- Four of these clamp a motor's rear shield and aluminium housing to its front flange; 6,000 a year.
- Datum: the rear shield's outer face. A 1.6 mm spring washer, 9.9 mm outside, lies on it.
- The way through has 6.6 mm holes and is 309 mm long. Then comes an aluminium flange, 16 mm thick, tapped M6 right through. The far face must stay clear of the bolt.
- Each bolt is tightened to 6 kN, so that friction in the joint holds 85 N m. The housing runs 60 °C above the hall and stretches the bolt further.
- A round collar stands 7.3 mm from the bolt's axis, and a wider casing starts 10 mm behind the datum. The key comes straight from the rear.
- Coolant splashes the head.

Heat decides the strength. Over 309 mm the aluminium grows 12e-6 × 309 × 60 = 0.22 mm more than steel. The bolt's stiffness is about 19 kN/mm, so that adds some 4.2 kN to the 6 kN. On the thread's 20.1 mm² this makes about 510 MPa. Class 8.8 yields at 640; untreated C45 would stretch. So the bolt is quenched and tempered, then blackened.

It is 324 mm long, more than stock screws offer, and made from rod with an upset head and a rolled thread. Under the head and washer it reaches 13.4 mm into the flange and ends 2.6 mm short of the far face. The thread is 24 mm long, enough to pass out of the flange with some to spare.

The head is 10 mm across and 6 mm high, with a 5 mm hexagon socket. It clears the collar by 2.3 mm, where a spanner would find no room.

The model, in build123d:

```python
"""Tie bolt. Longer than stock screws come; it has the head of ISO 4762 M6, and is tempered to class 8.8.

z = 0 is the face under the head, which the washer holds 1.6 mm behind the rear shield's outer face; the shank points to -z.
"""

import math
from build123d import *

TIE_D = 6
TIE_L = 324
TIE_HEAD = (10, 6)
TIE_SOCKET = (5, 3.3)
DRAFT = 2
EDGE = 0.5  # chamfer of turned edges


def lean(length, angle=DRAFT):
    """How far a slope of this angle rises or falls over a length; here, the cone in the socket's floor."""
    return length * math.tan(math.radians(angle))


def blend(before, corner, after):
    """Start, middle and end of the arc that rounds a corner (u, v, radius)."""
    tip, radius = Vector(*corner[:2]), corner[2]
    a, b = (Vector(*before[:2]) - tip).normalized(), (Vector(*after[:2]) - tip).normalized()
    half = math.acos(a.dot(b)) / 2
    return tip + a * (radius / math.tan(half)), tip + (a + b).normalized() * (radius / math.sin(half) - radius), tip + b * (radius / math.tan(half))


def outline(corners, plane=Plane.XY):
    """A face through the corners; a third number rounds that corner."""
    turns = [blend(corners[k - 1], c, corners[(k + 1) % len(corners)]) if len(c) > 2 else (Vector(*c),) for k, c in enumerate(corners)]
    edges = []
    for turn, following in zip(turns, turns[1:] + turns[:1]):
        if len(turn) > 1:
            edges.append(Edge.make_three_point_arc(*turn))
        if (following[0] - turn[-1]).length > 1e-6:
            edges.append(Edge.make_line(turn[-1], following[0]))
    face = Face(Wire(edges))
    return plane.location * (face if face.normal_at().Z > 0 else -face)


def section(corners):
    """Half a section through the axis, from (radius, z) corners."""
    return outline(corners, Plane.XZ)


def shank(d, length):
    tip = 0.12 * d if d < 6 else 0.1 * d
    return [(0, -length), (d / 2 - tip, -length), (d / 2, tip - length)]


def hex_socket(across, top):
    with BuildSketch(Plane.XY.offset(top)) as socket:
        RegularPolygon(across / 2, 6, major_radius=False)
    return socket.sketch


key, deep = TIE_SOCKET
with BuildPart() as bolt:
    revolve(section([*shank(TIE_D, TIE_L), (TIE_D / 2, 0), (TIE_HEAD[0] / 2, 0), (TIE_HEAD[0] / 2, TIE_HEAD[1] - EDGE), (TIE_HEAD[0] / 2 - EDGE, TIE_HEAD[1]), (0, TIE_HEAD[1])]), Axis.Z)
    extrude(hex_socket(key, TIE_HEAD[1]), amount=-deep, mode=Mode.SUBTRACT)
    revolve(section([(0, TIE_HEAD[1]), (key / 2, TIE_HEAD[1] - deep), (0, TIE_HEAD[1] - deep - lean(key / 2, 20))]), Axis.Z, mode=Mode.SUBTRACT)

result = bolt.part
```
